Operators open and close two irises in the microscope with small levers that stick out of the housing's front. Each lever needs a knob for one fingertip, so we need 24 a year.

Measured from the iris's axis along the lever: the housing's front is at 52 mm when the lever stands square to it, and the lever ends at 58 mm. The lever is a 3 mm rod, threaded M3 over its last 5 mm. It swings 9° up and 9° down from square, and the knob must not touch the housing anywhere. One of the irises can also be shifted 0.75 mm toward or away from the front and 0.6 mm up or down, to centre it. The housing stops the levers 50 mm from the centred iris's axis, so off centre that one can swing a little past 9°. The other lever is 41 mm to the side.

The finger pushes with about 1 N, indoors at 10 to 30 °C. The knob should have no sharp edge and no open hole toward the user.

A fingertip pushing with 1 N needs little more than a smooth end on the rod. The knob is turned from 6061-T6 bar, 7 mm in diameter and 8 long, then anodised black.

It sits from 54.5 to 62.5 mm along the lever. When the lever swings 9°, the knob's near edge, which its chamfer puts 3.2 mm from the lever's middle, comes closest to the housing: 54.5 cos 9° - 3.2 sin 9° - 52 = 1.3 mm remains. Centring can take 0.75 mm of that, and lets the lever swing to 9.5°, as (50 tan 9° + 0.6) / 50.75 = tan 9.5°. Then 54.5 cos 9.5° - 3.2 sin 9.5° - 0.75 - 52 = 0.5 mm remains. Set at 54 mm, the knob would overlap the housing there by 0.02 mm, and with a square rim by 0.07 mm. Set at 53 mm, it would rub even with the iris centred, and the threads let it be screwed that far.

So the knob is fixed in its place with threadlocker. It is set by its gap to the housing: 2.5 mm with the lever square and the iris centred, which leaves 0.5 mm at the worst. The clearance at the extremes of centring is still to be tested.

The M3 thread is 5 mm deep and, with the knob set so, takes 3.5 mm of the lever, or seven turns, ample for such a load. The drilled hole ends about 0.7 mm under the crown, so the side toward the user stays closed. The crown's edge has a 1 mm chamfer, cut in a second holding after the knob is parted off. A fingertip can also reach the rim toward the housing, which would be sharp if it were left square: it has a 0.3 mm chamfer, cut before parting off.

The part in OpenSCAD (millimetres):

```openscad
// Iris knob.

$fn = 96;
eps = 0.01;

PITCH = 0.5;  // M3
TAP_DRILL = 2.5;
POINT = tan(31) / 2;  // a drill's point, in diameters
IRIS_KNOB = [54.5, 62.5];  // along the lever; fixed there with threadlocker, 2.5 from the housing
LEVER_THREAD = 5;


// A blind tapped hole, up from the origin, drilled `past` pitches deeper than its thread.
module tap(size, depth, past = 3) {
    drilled = depth + past * PITCH;
    rotate_extrude()
        polygon([
            [0, -eps],
            [size / 2, -eps],
            [size / 2, depth],
            [TAP_DRILL / 2, depth],
            [TAP_DRILL / 2, drilled],
            [0, drilled + POINT * TAP_DRILL]
        ]);
}


module iris_knob() {
    low = IRIS_KNOB[0];
    top = IRIS_KNOB[1];
    difference() {
        rotate_extrude()
            polygon([[0, low], [3.2, low], [3.5, low + 0.3], [3.5, top - 1], [2.5, top], [0, top]]);
        translate([0, 0, low])
            tap(3, LEVER_THREAD);
    }
}


iris_knob();
```
